A terminal cabinet hangs out behind a robot's foot, over its sockets. This piece carries it. Take the first of the foot's threads as origin, X backward and Y along the row, in mm.

- Foot: four M8 threads at X 0, Y 0, 95, 190 and 285, in round seats about 26 across, with a 3 mm sheet cover between.
- Cabinet: floor of 1.5 mm sheet, front wall at X 28, door face at X 174. M6 screws come from inside it, at X 47 and 79, Y −3 and 247. Nobody can hold a nut below.
- Load: 8 kg, plus 500 N from someone leaning on the door.
- The cabinet's floor must lie flat.
- Mill dust, 5 to 45 °C. 100 a year.

It is a flat cantilever. Leaning on the door gives 500 × (174 − 13) = 80 N·m at the edge of the foot's seats, and the cabinet's weight adds 7. A plate 322 mm wide and 12 mm thick has a section modulus of 7,728 mm³, so the stress is about 11 MPa. Strength doesn't set the thickness; the threads do. The cabinet's screws have no nuts, and 12 mm lets an M6 × 12 screw hold on 10.5 mm of thread in aluminium.

Prying on a 13 mm lever pulls about 6.7 kN on the row, or 1.7 kN on each M8, which is modest.

The plate is laser-cut from 6061-T6, 109 × 322 mm with 8 mm corners. A jig then places four 9 mm holes and four M6 threads. No fold is needed, so the cabinet gets a flat seat. It ends 14 mm past the rear threads, and is powder-coated.

The model, in CadQuery:

```python
"""Shelf. The first of the foot's threads lies at X 420, Y -170 here, and Z 0 is the shelf's underside."""

import cadquery as cq

CLEARANCE = {3: 3.4, 4: 4.5, 5: 5.5, 6: 6.6, 8: 9, 10: 11, 12: 13.5, 16: 17.5}

SHELF_T = 12
SHELF_BOLTS = [(420, y) for y in (-170, -75, 20, 115)]
CABINET_X, CABINET_Y = (448, 580), (-266, 170)
CABINET_MID = (CABINET_X[0] + 35, sum(CABINET_Y) / 2)

shelf = (
    cq.Workplane("XY", origin=(404, -190, 0))
    .box(513 - 404, 132 + 190, SHELF_T, centered=False)
    .edges("|Z")
    .fillet(8)
)

# Clearance holes
shelf = (
    shelf.faces(">Z")
    .workplane(origin=(0, 0, SHELF_T))
    .pushPoints(SHELF_BOLTS)
    .hole(CLEARANCE[8])
)

# Tapped holes in the piece that the screws go into.
shelf = (
    shelf.faces(">Z")
    .workplane(origin=(*CABINET_MID, SHELF_T))
    .rarray(2 * 16, 2 * 125, 2, 2)
    .hole(6)
)

result = shelf
```
